On top of a robot's forearm, four air lines at 5 bar and a signal socket come out for whatever tool is fitted. The opening there is 26 × 30 mm, the 26 mm along the arm, and M3 threads surround it at ±17 mm along and ±13 mm across its centre. Each air line ends in an M5 nipple from below and meets an M5 elbow or plug from above; all of these screw in 3 mm; the nipples are 8.1 mm across corners, the elbows and plugs 7 and 7.5 mm across, and the snap-in socket has a 20 × 8 mm body under a 23 × 10 mm rim. It is handled at every tool change, 1,500 arms a year.

The air fittings decide the thickness. Nipple and elbow share one threaded hole and take 3 mm each, so 7 mm leaves 1 mm between them for the air to pass freely. Sheet could not hold those threads, so I mill the plate from 6061 flat bar and tumble the edges.

It measures 40 × 34 mm, enough to cover the opening and carry four 3.4 mm screw holes at its corners.

Ports and socket must all fall inside the 26 × 30 mm opening. The socket's window lies 8 mm to one side of the centre. The four M5 holes form a block on the other side, 10 mm apart along the arm and 8.5 mm across. That leaves at least 1 mm between neighbouring fittings on top, 0.4 mm between the nipples' corners below, 1.5 mm between an elbow and the socket's rim, and 3.4 mm of metal between thread and window.

The window is 20.2 × 8.2 mm, with a tolerance of 0/-0.1 both ways. At 20 × 8 mm it would be exactly as large as the socket's body, so a window cut slightly small, or a socket moulded slightly large, would jam. It may grow no longer, because the socket's barbs stand out only 0.35 mm at each end: in a 20.2 mm window, a socket pushed to one end is still caught by 0.15 mm at the other.

The part in CadQuery (millimetres):

```python
"""Service plate."""

import cadquery as cq

CLEAR = {3: 3.4, 4: 4.5, 5: 5.5, 6: 6.6}
SERVICE_PLATE = (40, 34, 7)
SERVICE_SCREWS = (34, 26)
SERVICE_SOCKET = (0, 8)
SERVICE_PORTS = [(x, y) for x in (-6, 4) for y in (-10.5, -2)]

thickness = SERVICE_PLATE[2]

# The window gives the socket's 20 x 8 body play; its tolerance is 0/-0.1, so that the barbs still hold
socket_window = (
    cq.Workplane("XY")
    .center(*SERVICE_SOCKET)
    .rect(20.2, 8.2)
    .extrude(thickness)
    .edges("|Z")
    .fillet(2.5)
)

result = (
    cq.Workplane("XY")
    .rect(*SERVICE_PLATE[:2])
    .extrude(thickness)
    .edges("|Z")
    .fillet(3)
    .cut(socket_window)
    # air ports
    .faces(">Z")
    .workplane(origin=(0, 0, thickness))
    .pushPoints(SERVICE_PORTS)
    .hole(5)
    # screw holes
    .faces(">Z")
    .workplane(origin=(0, 0, thickness))
    .rarray(*SERVICE_SCREWS, 2, 2)
    .hole(CLEAR[3])
)
```
